Two upright cheeks on a lift carriage hold the rails on which a wafer pod's door slides; the left one, 300 a year, stands on the carriage's rear face down to 90 mm below its top edge, and rests on that edge. From this edge and face, its inner side, 55 mm from the centre line, takes a rail 15 mm wide and 115 mm long (axis 90 mm up, from 19 mm in front to 96 mm behind, M3 screws) and a 10 mm cylinder bridge (8 mm up, to 33 mm behind), its outer side, in half of them, a bracket (42–52 mm behind, 16–70 mm up), and its lower rear edge a sheet hood. It moves in clean air through a central slot 136 mm wide, and bears 79 N rearward as the door shuts, or 94 N forward if the lid sticks, 415 mm up.

The cheek is a bracket loaded in its own plane, so a flat plate does the job. At 10 mm thick it takes M5 threads in its front edge and still clears the slot's side by 3 mm.

Shutting the door tips it about its foot with 79 × (0.415 + 0.090) = 40 N m. The top screw, 79 mm above the foot, would see 40 / 0.079 = 506 N if it held alone, which is light for M5.

- **Seat on the carriage:** a step hooks over the top edge. A 7 mm relief in its inner corner lets both faces bear fully.
- **Rail:** it is set down on a ledge 2 mm proud. The screws' clearance therefore can't tilt it.
- **Rear edge:** it slopes at 35° from the vertical, from the foot up towards the rail's end. The corner left out saves 75 × 107 / 2 × 10 mm³, or 0.11 kg, of lifted weight.

It is milled from 6061-T6.

The part in build123d (millimetres):

```python
"""Left cheek. Its zero: the centre line, the carriage's top edge, and 9 mm in front of the carriage's rear face; y runs to the rear, z up."""

import math
from typing import NamedTuple
from build123d import *

RIGHT = (1, 0, 0)
BACK = (0, 1, 0)
FRONT = (0, -1, 0)
UP = (0, 0, 1)
DOWN = (0, 0, -1)
ORIGIN, SIDES, CUT = (0, 0, 0), (-1, 1), Mode.SUBTRACT
HOUSING_T = 35
FLOOR_T = 8
FLOOR_Y = FLOOR_T - HOUSING_T
SHEET_T = 1.5
GUIDE_15 = dict(w=15, h=10, pitch=40, block_w=32, block_l=58.8, top=16, under=4, holes=(25, 25))
RAIL_SINK = 4.5
BED_T = 10
LEDGE_W, LEDGE_H = 3, 2  # the milled ledge on which the rail is set: its width, and how far it stands proud
CARRIAGE_T = 10
CARRIAGE_Y = FLOOR_Y + BED_T + GUIDE_15["top"]
CARRIAGE_BACK = CARRIAGE_Y + CARRIAGE_T
CHEEK_X, CHEEK_T, CHEEK_FRONT, CHEEK_BOTTOM, CHEEK_TOP, CHEEK_HEEL_Y, CHEEK_RAKE = 55, 10, -10, -90, 104, 30, 35
CHEEK_RELIEF_D, CHEEK_RELIEF_INSET = 7, 1.5  # in the corner by which a cheek sits on the carriage's top edge
LEAD_NOTCH = (28, 13)
LEAD_NOTCH_Z = 94
CHEEK_HOLE_D, CHEEK_HOLE_Y, CHEEK_HOLE_Z = 15, 6, 28
RETRACT_RAIL_Y = 47.5
RETRACT_RAIL_Z = 90
RETRACT_RAIL_L = 115
BRIDGE_Z = 8
BRIDGE_T = 10
COMB_Z = 58
MAPPER_Y = 56
THREAD_PITCH = {2: 0.4, 3: 0.5, 4: 0.7, 5: 0.8, 6: 1, 8: 1.25}
CLEARANCE = {2: 2.4, 3: 3.4, 4: 4.5, 5: 5.5, 6: 6.6, 8: 9}
COUNTERBORE = {2: 4.2, 3: 6, 4: 8, 5: 9.5, 6: 11, 8: 14}
COUNTERSINK = 2.24  # ISO 10642: the head across, in diameters


class Screws(NamedTuple):
    """A pattern of like screws: where their heads bear, the way they point, the length that they pass freely, and how deep the heads are sunk."""
    kind: str
    d: float
    length: float
    seats: list
    way: tuple
    grip: float
    sunk: float = 0

    def at(self, *places):
        """The pattern at each of these places, which are all turned alike."""
        way = (places[0] * Pos(self.way)).position - places[0].position
        return self._replace(seats=[tuple((p * Pos(s)).position) for p in places for s in self.seats], way=tuple(way))

    def seen_from(self, place):
        return self.at(place.inverse())

    def mouths(self):
        return [Vector(s) + Vector(self.way) * self.grip for s in self.seats]


def facing(at, way, across=None):
    """A place at a point, its z along way."""
    return Plane(origin=at, x_dir=across, z_dir=way).location


def rail_screws(guide, length, screw):
    count = int((length - 15) // guide["pitch"]) + 1
    grip = guide["h"] - RAIL_SINK
    return Screws("Cap", 3, screw, [(0, (k - (count - 1) / 2) * guide["pitch"], grip) for k in range(count)], DOWN, grip, RAIL_SINK)


RAKE_AT = Pos(0, CHEEK_HEEL_Y, CHEEK_BOTTOM) * Rot(-CHEEK_RAKE, 0, 0)
RETRACT_RAIL_AT = {s: facing((s * CHEEK_X, RETRACT_RAIL_Y, RETRACT_RAIL_Z), (-s, 0, 0), UP) for s in SIDES}
MAPPER_SIDE_AT = {s: Pos(0, MAPPER_Y, 0) * Rot(0, 0, 90 - 90 * s) for s in SIDES}
SHIELD_SCREWS = Screws("Button", 3, 6, [(x, SHEET_T, 365) for x in (-56, 2)], FRONT, SHEET_T)
HOOD_SCREWS = SHIELD_SCREWS._replace(seats=[(s * (CHEEK_X + CHEEK_T / 2), SHEET_T, z) for s in SIDES for z in (25, 112)]).at(RAKE_AT)
COMB_SCREWS = Screws("Cap", 3, 12, [(CHEEK_X + 4, 2, COMB_Z + s * 4) for s in SIDES], RIGHT, CHEEK_T - 4, 4)
CHEEK_SCREWS = {s: Screws("Cap", 5, 16, [(s * (CHEEK_X + CHEEK_T / 2), CARRIAGE_BACK - 4.5, z) for z in (-11, -33, -80)], BACK, 4.5, 5.5) for s in SIDES}
BRIDGE_SCREWS = {s: Screws("Cap", 4, 12, [(s * (CHEEK_X + 5), y, BRIDGE_Z + BRIDGE_T / 2) for y in (0, 32)], (-s, 0, 0), 5, 5) for s in SIDES}
RETRACT_RAIL_SCREWS = rail_screws(GUIDE_15, RETRACT_RAIL_L, 12)
OUTRIGGER_SCREWS = Screws("Cap", 5, 16, [(CHEEK_X + 5.5, 0, z) for z in (26, 60)], RIGHT, 4.5, 5.5)


def block(x, y, z, mode=Mode.ADD):
    """A box between two values of each coordinate."""
    with Locations((sum(x) / 2, sum(y) / 2, sum(z) / 2)):
        Box(abs(x[1] - x[0]), abs(y[1] - y[0]), abs(z[1] - z[0]), mode=mode)


def rounds(d, length, points=(ORIGIN,), way=UP, mode=Mode.ADD):
    with Locations(*[facing(p, way) for p in points]):
        Cylinder(d / 2, length, align=(Align.CENTER, Align.CENTER, Align.MIN), mode=mode)


def drill(d, depth, points=(ORIGIN,), way=UP):
    rounds(d, depth, points, way, CUT)


def countersink(d, depth, points, way):
    with Locations(*[facing(p, way) for p in points]):
        Cone(d / 2 + depth, d / 2, depth, align=(Align.CENTER, Align.CENTER, Align.MIN), mode=CUT)


def outline(*corners):
    """A sketch through corners (u, v) or (u, v, radius)."""
    with BuildSketch() as sketch:
        with BuildLine():
            Polyline(*[c[:2] for c in corners], close=True)
        make_face()
        for u, v, radius in (c for c in corners if len(c) == 3):
            fillet(sketch.vertices().sort_by_distance((u, v, 0))[0], radius)
    return sketch.sketch


def slots(w, h, *centres):
    with BuildSketch() as sketch:
        with Locations(*centres or [(0, 0)]):
            SlotOverall(max(w, h), min(w, h), rotation=90 * (h > w))
    return sketch.sketch


def along_x(sketch, x0, x1, mode=Mode.ADD):
    """Extrudes a sketch in (y, z)."""
    extrude(Plane.YZ.offset(min(x0, x1)) * sketch, abs(x1 - x0), dir=RIGHT, mode=mode)


def clear(screws):
    """Clearance holes, with their counterbores or countersinks."""
    drill(CLEARANCE[screws.d], screws.grip, screws.seats, screws.way)
    if screws.sunk:
        drill(COUNTERBORE[screws.d], screws.sunk, screws.seats, -Vector(screws.way))
    if screws.kind == "Countersunk":
        countersink(screws.d, (COUNTERSINK - 1) * screws.d / 2, screws.seats, screws.way)


def thread_depth(screws):
    return math.ceil(2 * (screws.length - screws.grip + 1.5 * THREAD_PITCH[screws.d])) / 2


def tap(screws, through=0):
    """Tapped holes: through a wall of that thickness, or blind with the drill's run-out below the thread."""
    drill(screws.d, through or thread_depth(screws), screws.mouths(), screws.way)
    if not through:
        pitch = THREAD_PITCH[screws.d]
        drill(screws.d - pitch, thread_depth(screws) + 1.5 * pitch, screws.mouths(), screws.way)


s = -1

rear, faces = RETRACT_RAIL_Y + RETRACT_RAIL_L / 2, (s * CHEEK_X, s * (CHEEK_X + CHEEK_T))
knee = CHEEK_BOTTOM + (rear - CHEEK_HEEL_Y) / math.tan(math.radians(CHEEK_RAKE))
ledge = RETRACT_RAIL_Z - GUIDE_15["w"] / 2
with BuildPart() as part:
    along_x(outline((CARRIAGE_BACK, CHEEK_BOTTOM), (CHEEK_HEEL_Y, CHEEK_BOTTOM, 5), (rear, knee, 10), (rear, CHEEK_TOP, 3),
                    (CHEEK_FRONT, CHEEK_TOP, 3), (CHEEK_FRONT, 0, 2), (CARRIAGE_BACK, 0)), *faces)
    drill(CHEEK_RELIEF_D, CHEEK_T, [(min(faces), CARRIAGE_BACK - CHEEK_RELIEF_INSET, -CHEEK_RELIEF_INSET)], RIGHT)
    block((faces[0], s * (CHEEK_X - LEDGE_H)), (CHEEK_FRONT, rear), (ledge - LEDGE_W, ledge))  # the rail is set down on it
    tap(CHEEK_SCREWS[s])
    tap(HOOD_SCREWS)
    tap(RETRACT_RAIL_SCREWS.at(RETRACT_RAIL_AT[s]), CHEEK_T)
    clear(BRIDGE_SCREWS[s])
    clear(OUTRIGGER_SCREWS.at(MAPPER_SIDE_AT[s]))
    if s > 0:  # only in the right cheek
        clear(COMB_SCREWS)
        drill(CHEEK_HOLE_D, CHEEK_T, [(CHEEK_X, CHEEK_HOLE_Y, CHEEK_HOLE_Z)], RIGHT)  # for the tubes
        along_x(Pos(CHEEK_HEEL_Y, CHEEK_BOTTOM) * Rot(0, 0, -CHEEK_RAKE) * slots(*LEAD_NOTCH, (0, LEAD_NOTCH_Z)), *faces, CUT)  # for leads

result = part.part
```
